- Locks a threaded bearing sleeve that sets the play of a worm drive. A rotary table has two such drives.
- The sleeve has an M50 x 1.5 thread and screws into an iron casting. Datum: the casting's flat seat round that thread, at the bottom of a 72 mm recess.
- The sleeve's thread stands 8 mm out of the seat when new, with a 1 mm chamfer at its end. Its own spanner notches start at 11 mm. Over the years it is screwed in by up to 4 mm.
- At the full cutting torque the worm pushes and pulls on the sleeve with up to 1,890 N.
- On one drive the nut is reached from the front. On the other a pin spanner reaches its rim only through a 24 mm side hole, centred 8 mm above the seat and 3 mm off the worm's axis.
- It sits in oil. 600 a year.

Tightened against the casting, the nut pulls the sleeve's thread to one flank, so the worm's thrust cannot rock it in its play.

The sleeve's travel decides the thickness. After 4 mm of adjustment the sleeve's notches start 7 mm above the seat, so a 7 mm nut just leaves them open to the spanner. By then only 4 mm of thread stands out, 1 mm of it chamfer. At the pitch diameter half the length of a thread is metal, so the remaining two turns carry 1,890 N over about π x 49 x 3 / 2 = 230 mm², at about 8 MPa, which leaves ample strength for tightening.

The side hole shows about 40 degrees of the rim. Sixteen notches stand 22.5 degrees apart, so the next one comes into view before the pin reaches the edge of the hole. They are 4 mm wide and 4 mm deep and leave 4 mm of metal over the thread.

The 66 mm rim keeps 3 mm clear of the recess. The nut is turned from C45 and the notches are milled.

The part in CadQuery (millimetres):

```python
"""Sleeve nut."""

import cadquery as cq

SLEEVE_D = 50
SLEEVE_NUT = (66, 7)
NOTCHES = 16
NOTCH = 4

bore, rim, thick = SLEEVE_D / 2, SLEEVE_NUT[0] / 2, SLEEVE_NUT[1]
nut = (
    cq.Workplane("XY")
    .circle(rim)
    .circle(bore)
    .extrude(thick)
    .edges(cq.selectors.RadiusNthSelector(-1))
    .chamfer(0.5)
)
notches = (
    cq.Workplane("XY")
    .polarArray(rim, 0, 360, NOTCHES)
    .slot2D(2 * NOTCH, NOTCH)
    .extrude(thick)
)

result = nut.cut(notches)
```
